A fitter sets a belt inside the elbow by turning an eccentric stud from outside. This part turns the stud, holds it while its screw is tightened, and then stays in place.

Zero is the wall's outer face, at the axis of a Ø14 bore. The stud's end lies in that bore. It has a half-round dog between 11 and 15.5 mm below the face, and an M6 thread on the axis. One screw must clamp stud and key against the wall, so the two may not bottom on each other.

A round flange, 14 mm thick, has its edge 10.0 mm from the axis and a screw head, 6 mm high, 13.7 mm from it. Opposite, a 4 mm cap comes to 9.5 mm. A common open spanner must pass over both. From 32 mm off the wall outward a box stands beside the axis, with its side 4 mm from it. The tool for the screw must pass that box.

The belt resists with about 1.2 N m. The part sits in coolant spray, which an O-ring on the stud, deeper in the bore, keeps out of the elbow. We need 600 a year.

The flange beside the bore is 14 mm thick, so the spanner must grip above that. I make the head 22 mm tall and mill two flats, 13 mm across, into its top 8 mm. They begin level with the flange's face. The head is Ø18, which leaves 0.5 mm to the cap and 1 mm to the flange. The flange's screw head limits the spanner's swing, which must be tried. With the 6 mm head of its own screw the part stands 28 mm off the wall, 4 mm short of the box. A plain 5 mm hexagon key passes the box's side by 1.1 mm; a bit holder over 8 mm across does not. Screw and part come out only when the box is off.

Below the wall's face a Ø13.92 shank reaches 13.5 mm into the bore. Half of its last 4.5 mm is milled away, which leaves a dog that meets the stud's over 2.5 mm. The tip stops 2 mm short of the stud's step, so the head seats on the wall before anything bottoms. The dog's flat is set back 0.1 mm so that the halves slip together.

A 6.6 mm hole takes the M6 screw right through. C45 bar suits the spanner's flats; it is turned, milled and blackened.

CAD program (build123d, mm):

```python
"""Idler key."""

import math
from typing import NamedTuple
from build123d import *

WAYS = {"+X": (1, 0, 0), "-X": (-1, 0, 0), "+Y": (0, 1, 0), "-Y": (0, -1, 0), "+Z": (0, 0, 1), "-Z": (0, 0, -1)}


def on(x, y, z, way="+Z", turn=0):
    """A face at that point which looks that way, turned about its normal."""
    face = Plane((x, y, z), x_dir=(0, 1, 0) if way[1] == "X" else (1, 0, 0), z_dir=WAYS[way])
    return Plane(face.location * Rot(0, 0, turn))


def oblong(x0, x1, y0, y1, radius):
    return [(x0, y0, radius), (x1, y0, radius), (x1, y1, radius), (x0, y1, radius)]


class Seat(NamedTuple):
    """A round face or bore: all inside d is cut away, from its floor up to rise. core: what is open before. mouth: height of the lead-in of an H7 bore."""
    name: str
    floor: Plane
    d: float
    rise: float
    core: float = 0
    mouth: float = 0


class Spigot(NamedTuple):
    """A round pilot of d by height that is left standing on a face. The face is cleared out to across, and up to rise."""
    name: str
    floor: Plane
    d: float
    height: float
    across: float
    rise: float


class Flat(NamedTuple):
    """A milled face, width by height, cleared up to rise."""
    name: str
    floor: Plane
    width: float
    height: float
    rise: float
    corner: float = 10


class Groove(NamedTuple):
    """A groove in a face, for an O-ring of that bore."""
    name: str
    floor: Plane
    bore: float


class Slot(NamedTuple):
    """A round-ended slot along the floor's x, whose flanks fit a pin. Its mouth, at rise, is chamfered."""
    name: str
    floor: Plane
    width: float
    length: float
    rise: float


class Cone(NamedTuple):
    """The long lead-in from a face into a bore of d, over which an O-ring is squeezed."""
    name: str
    floor: Plane
    d: float
    length: float


class Holes(NamedTuple):
    """Holes in a face. kind: drill, tap, ream, or sink for a flat-bottomed counterbore. above: metal that stands over the face."""
    name: str
    face: Plane
    points: list
    kind: str
    d: float
    depth: float
    above: float = 0


class Turned(NamedTuple):
    """A turned piece: (diameter, z) along its outside and its inside, z rising, and what is cut after the lathe."""
    outside: list
    inside: list = []
    cuts: list = []
    groove: tuple = ()  # round the outside: diameter, width, lower z
    recess: tuple = ()  # round the inside, likewise


LEAD_IN, EDGE = 0.8, 0.5  # chamfers of milled bores and of turned edges
CONE_ANGLE = 15  # of an O-ring's lead-in, ISO 3601-2
WIDE_PLAY = 0.08
PITCH = {3: 0.5, 4: 0.7, 5: 0.8, 6: 1, 8: 1.25, 10: 1.5, 12: 1.75, 24: 1.5}
CLEAR = {3: 3.4, 4: 4.5, 5: 5.5, 6: 6.6, 8: 9, 10: 11, 12: 13.5}
DRILL_POINT = 140
CORD = 2.5
GROOVE_FOR = {2.5: 3.15, 1.5: 2}
SQUEEZED = 0.8  # the depth of a groove, in cords
RECESS = SQUEEZED * CORD
FRONT_WALL = 24
IDLER_WALL = FRONT_WALL + 2
IDLER_SHANK = (14, 15)
IDLER_DOG = 4.5
DOG_ROOM = 2
KEY_TIP, KEY_HEAD, KEY_FLATS = IDLER_SHANK[1] - IDLER_DOG + DOG_ROOM - IDLER_WALL, (18, 22), (13, 8)
IDLER_KEY = Turned([(IDLER_SHANK[0] - WIDE_PLAY, KEY_TIP), (IDLER_SHANK[0] - WIDE_PLAY, 0), (KEY_HEAD[0], 0), KEY_HEAD], [],
                   [Holes("screw hole", on(0, 0, KEY_HEAD[1]), [(0, 0)], "drill", CLEAR[6], KEY_HEAD[1] - KEY_TIP + 1),
                    *[Flat("spanner flat", on(0, side * (KEY_FLATS[0] / 2 + 10), KEY_HEAD[1] - KEY_FLATS[1]), 40, 20, KEY_FLATS[1]) for side in (-1, 1)],
                    Flat("dog", on(0, 0.1 - 10, KEY_TIP + IDLER_DOG, "-Z"), 40, 20, IDLER_DOG)])


def rim_path(corners):
    """The outline through corners (x, y, radius) as steps (start, end, radius): 0 is straight, and a positive radius turns left."""
    arcs = []
    for k, (x, y, radius) in enumerate(corners):
        here = Vector(x, y)
        before, after = (here - Vector(*corners[k - 1][:2])).normalized(), (Vector(*corners[(k + 1) % len(corners)][:2]) - here).normalized()
        turn = math.atan2(before.cross(after).Z, before.dot(after))
        run = radius * math.tan(abs(turn) / 2)
        arcs.append((here - before * run, here + after * run, math.copysign(radius, turn)))
    steps = [step for arc, following in zip(arcs, arcs[1:] + arcs[:1]) for step in (arc, (arc[1], following[0], 0))]
    return [((a.X, a.Y), (b.X, b.Y), radius) for a, b, radius in steps if (b - a).length > 1e-6]


def outline(corners):
    edges = []
    for a, b, radius in rim_path(corners):
        a, b = Vector(*a), Vector(*b)
        if radius:
            bulge = abs(radius) - math.sqrt(max(radius**2 - (b - a).length ** 2 / 4, 0))
            edges.append(Edge.make_three_point_arc(a, (a + b) / 2 + (b - a).normalized().cross(Vector(0, 0, math.copysign(bulge, radius))), b))
        else:
            edges.append(Edge.make_line(a, b))
    face = Face(Wire(edges))
    return face if face.normal_at().Z > 0 else -face


def prism(corners, face, start, end):
    return Solid.extrude(face.offset(start) * outline(corners), face.z_dir * (end - start))


def spun(profile, face=Plane.XY):
    """A body of revolution about the face's normal, from corners (radius, height); a third number rounds the corner."""
    return face * Solid.revolve(Plane.XZ * outline([(*corner, 0)[:3] for corner in profile]), 360, Axis.Z)


def rod(face, d, start, end):
    return Solid.make_cylinder(d / 2, end - start, face.offset(start))


def tube(bore, d, start, end, face=Plane.XY):
    return spun([(bore / 2, start), (d / 2, start), (d / 2, end), (bore / 2, end)], face)


def tap_drill(d):
    return round(d - PITCH[d] + 1e-3, 1)


def drilled_depth(holes):
    """How deep the drill's full diameter goes."""
    return holes.depth + {"tap": 2 * PITCH.get(holes.d, 0), "ream": 0.5}.get(holes.kind, 0)


def cutters(cut):
    """What a cut takes away."""
    if isinstance(cut, Flat):
        return [prism(oblong(-cut.width / 2, cut.width / 2, -cut.height / 2, cut.height / 2, cut.corner), cut.floor, 0, cut.rise + 0.1)]
    if isinstance(cut, Groove):
        return [tube(cut.bore + CORD - GROOVE_FOR[CORD], cut.bore + CORD + GROOVE_FOR[CORD], 0, RECESS + 0.1, cut.floor)]
    if isinstance(cut, Slot):
        side = oblong(-cut.length / 2, cut.length / 2, -cut.width / 2, cut.width / 2, cut.width / 2)
        return [prism(side, cut.floor, 0, cut.rise - EDGE), cut.floor.offset(cut.rise - EDGE) * Solid.extrude_taper(outline(side), (0, 0, EDGE + 0.1), -45)]
    if isinstance(cut, Cone):
        mouth = cut.d / 2 + cut.length * math.tan(math.radians(CONE_ANGLE))
        return [spun([(0, -cut.length), (cut.d / 2, -cut.length), (mouth, 0), (0, 0)], cut.floor)]
    if isinstance(cut, Spigot):
        r, top = cut.d / 2, cut.rise + 0.1
        return [spun([(0, cut.height), (r - EDGE, cut.height), (r, cut.height - EDGE), (r, 0), (cut.across / 2, 0), (cut.across / 2, top), (0, top)], cut.floor)]
    if isinstance(cut, Seat):
        r, top = cut.d / 2, cut.rise + 0.1
        wall = [(r, cut.mouth - LEAD_IN), (r + LEAD_IN, cut.mouth), (r + LEAD_IN, top)] if cut.mouth else [(r, top)]
        return [spun([(0, 0), (r, 0), *wall, (0, top)], cut.floor)]
    r, top, deep = cut.d / 2, cut.above + 0.1, drilled_depth(cut)
    core = tap_drill(cut.d) / 2 if cut.kind == "tap" else r
    point = 0 if cut.kind == "sink" else core / math.tan(math.radians(DRILL_POINT / 2))
    step = [(r, -cut.depth), (core, -cut.depth)] if core < r else []
    hole = spun([(0, top), (r, top), *step, (core, -deep), (0, -deep - point)])
    return [(cut.face.location * Pos(x, y)) * hole for x, y in cut.points]


def machine(cuts):
    """Takes the cuts out of the part that is being built."""
    if cuts:
        add([solid for cut in cuts for solid in cutters(cut)], mode=Mode.SUBTRACT)


def eased(piece):
    """A turned piece's outside and inside as (radius, z), with its outer corners chamfered."""
    outside, inside = [(d / 2, z) for d, z in piece.outside], [(d / 2, z) for d, z in piece.inside]
    low = [] if inside and inside[0][1] == outside[0][1] else [(0, outside[0][1])]
    high = [] if inside and inside[-1][1] == outside[-1][1] else [(0, outside[-1][1])]
    loop, corners = outside + high + inside[::-1] + low, []
    for k, (r, z) in enumerate(loop):
        before, after = Vector(r, z) - Vector(*loop[k - 1]), Vector(*loop[(k + 1) % len(loop)]) - Vector(r, z)
        size = min(EDGE, 0.6 * before.length, 0.6 * after.length)
        a, b = Vector(r, z) - before.normalized() * size, Vector(r, z) + after.normalized() * size
        corners.append([(a.X, a.Y), (b.X, b.Y)] if r and before.normalized().cross(after.normalized()).Z > 0.99 else [(r, z)])
    inner = corners[len(outside) + len(high):len(loop) - len(low)]
    return sum(corners[:len(outside)], []), sum(inner, [])[::-1], sum(corners, [])


def turn(piece):
    """Adds a turned piece, with its holes, to the part that is being built."""
    with BuildSketch(Plane.XZ) as half:
        Polygon(*eased(piece)[2], align=None)
    revolve(half.sketch, axis=Axis.Z)
    if piece.groove:
        d, width, z = piece.groove
        add(tube(d, d + 8, z, z + width), mode=Mode.SUBTRACT)
    if piece.recess:
        d, width, z = piece.recess
        add(rod(Plane.XY, d, z, z + width), mode=Mode.SUBTRACT)
    machine(piece.cuts)


with BuildPart() as key:
    turn(IDLER_KEY)

result = key.part
```
